- Side of a rocking frame that carries one wheel drive; 80 a year.
- Datum: the wheel's axis, 250 mm above the ground, and the drive's mounting face.
- Drive: spigot Ø230; flange Ø396, cut flat 145 mm above and below the axis; twelve M16 on Ø360, all within 45° of horizontal.
- Wheel load: 143 kN upward, 195 mm outside the mounting face.
- Two cross plates, 50 mm thick, are welded to the inner side, 120 to 170 mm before and behind the axis.
- The frame rocks about an axis 160 mm above the wheel's and 160 mm inboard of the mounting face. A flat plate 298 mm above the wheel's axis must stop it at 3°.
- Keep 100 mm off the ground.

The overhung wheel bends the mounting face with 143 kN x 195 mm = 28 kN m. Shared over the twelve screws, that is about 34 kN in the lowest ones, while the spigot takes the shear. The plate is S355, 50 mm thick at the seat, so the M16 threads have ample depth.

It starts as 55 mm flame-cut plate. After the frame is welded, 5 mm are milled off where the flange lies, and the 230 mm bore is cut in the same set-up, so seat and bore are square. The strip above the seat stays at 55.

The plate is 400 mm long, past both cross plates. It ends 145 mm below the axis, level with the flange and 105 mm off the ground. Its top is 289.5 mm above the axis: tilted by 3°, the outer upper edge just meets the stop.

CAD program (CadQuery, mm):

```python
"""Side plate."""

import math
import cadquery as cq

WHEEL_D = 500
AXLE_Z, PIN_Z, ROCK = WHEEL_D / 2, 410, 3
SEAT_UNDER = 548
FRAME_IN, FRAME_T, FRAME_HALF, FRAME_DOWN = 110, 50, 200, 145
FRAME_OUT = FRAME_IN + FRAME_T
FRAME_STOCK, FRAME_SEAT_UP = 5, FRAME_DOWN + 5  # milled off where the wheel drive's flange lies
FRAME_UP = PIN_Z - AXLE_Z + (SEAT_UNDER - PIN_Z - (FRAME_OUT + FRAME_STOCK) * math.sin(math.radians(ROCK))) / math.cos(math.radians(ROCK))  # tilted by ROCK, the outer upper edge meets the flat plate that stops the frame
SPINDLE_D = 230
TOOLING_D = 9  # holes by which plates are clamped for milling and hung for painting


def circle(d, n, start=0):
    """n places on a bolt circle."""
    return [(d / 2 * math.cos(math.radians(start + 360 * k / n)), d / 2 * math.sin(math.radians(start + 360 * k / n))) for k in range(n)]


REDUCER_SCREWS = [at for angle in (-45, -30, -15, 15, 30, 45) for at in circle(360, 2, angle)]


def make_side_plate():
    """Carries one wheel drive on a seat that is faced square to the bore after welding.
    The origin lies on the wheel's axis, in the plate's inner face; the seat is at z = 50. Y is up, and z points out to the wheel."""
    thick = FRAME_T + FRAME_STOCK
    return (
        cq.Workplane("XY")
        .moveTo(0, (FRAME_UP - FRAME_DOWN) / 2)
        .rect(2 * FRAME_HALF, FRAME_UP + FRAME_DOWN)
        .extrude(thick)
        .edges("|Z")
        .fillet(15)
        .copyWorkplane(cq.Workplane("XY", origin=(0, 0, FRAME_T)))
        .rect(2 * FRAME_HALF, 2 * FRAME_SEAT_UP)
        .cutBlind(FRAME_STOCK)
        .copyWorkplane(cq.Workplane("XY"))
        .circle(SPINDLE_D / 2)
        .pushPoints(REDUCER_SCREWS)
        .circle(16 / 2)  # M16
        .pushPoints([(x, y) for x in (-90, 0, 90) for y in (180, 250)])
        .circle(TOOLING_D / 2)
        .cutBlind(thick)
    )


result = make_side_plate()
```
